Behind its last window, a quadcopter's 3 mm floor shrinks to a strip only 5.5 mm wide that joins the two rear posts. Design the reinforcement for that strip.

With the midpoint between the rear posts as datum and +y forward:
- the posts' M3 x 10 screws are at x = ±10 mm, y = 0, and come from below through this part and the floor;
- the strip runs from y = -2.5 to y = 3 mm;
- each screw must keep at least 4.5 mm of thread in its post;
- the heads are 5.7 mm in diameter and need a full seat.

The tail may touch down first on gravel or wet grass. Every gram counts, and 3,000 are needed each year.

The weak place is the strip between the screws, so the part is a small bar with an enlarged pad at each end. In the middle it is about 5.8 mm wide, close to the strip that it backs. A 9 mm radius in the rear edge avoids a sharp notch there. The pads keep at least 4 mm from screw axis to edge, so the 5.7 mm heads seat fully.

Phenolic laminate, 2 mm thick, is light and cheap, and it is simply routed to outline with two 3.2 mm holes. A 10 mm screw then keeps 10 - 3 - 2 = 5 mm in the post. A 3 mm layer would leave only 4 mm, below the limit.

There is no bond to the floor, so the strip gains thickness under the screws but not the stiffness of a solid 5 mm bar.

CAD program (CadQuery, mm):

```python
"""Tail doubler."""

import cadquery as cq

DOUBLER_T = 2
M3_CLEAR = 3.2
TAIL_POST = (10, -98)


def pair(point):
    return [point, (-point[0], point[1])]


def left_and_right(half):
    """The corners of a right half, then their images across x = 0."""
    return half + [(-x, y, r) for x, y, r in reversed(half) if x]


TAIL_DOUBLER_OUTLINE = left_and_right([(0, -1.5, 9), (7.5, -6.5, 1.5), (13.5, -4.5, 1.5), (14.5, 2.5, 1.5), (9, 5.5, 2), (6, 2.5, 2)])


plate = (
    cq.Workplane("XY")
    .polyline([c[:2] for c in TAIL_DOUBLER_OUTLINE])
    .close()
    .pushPoints(pair((TAIL_POST[0], 0)))
    .circle(M3_CLEAR / 2)
    .extrude(DOUBLER_T)
)
for x, y, r in TAIL_DOUBLER_OUTLINE:
    plate = plate.edges(cq.selectors.NearestToPointSelector((x, y, DOUBLER_T / 2))).fillet(r)

result = plate
```
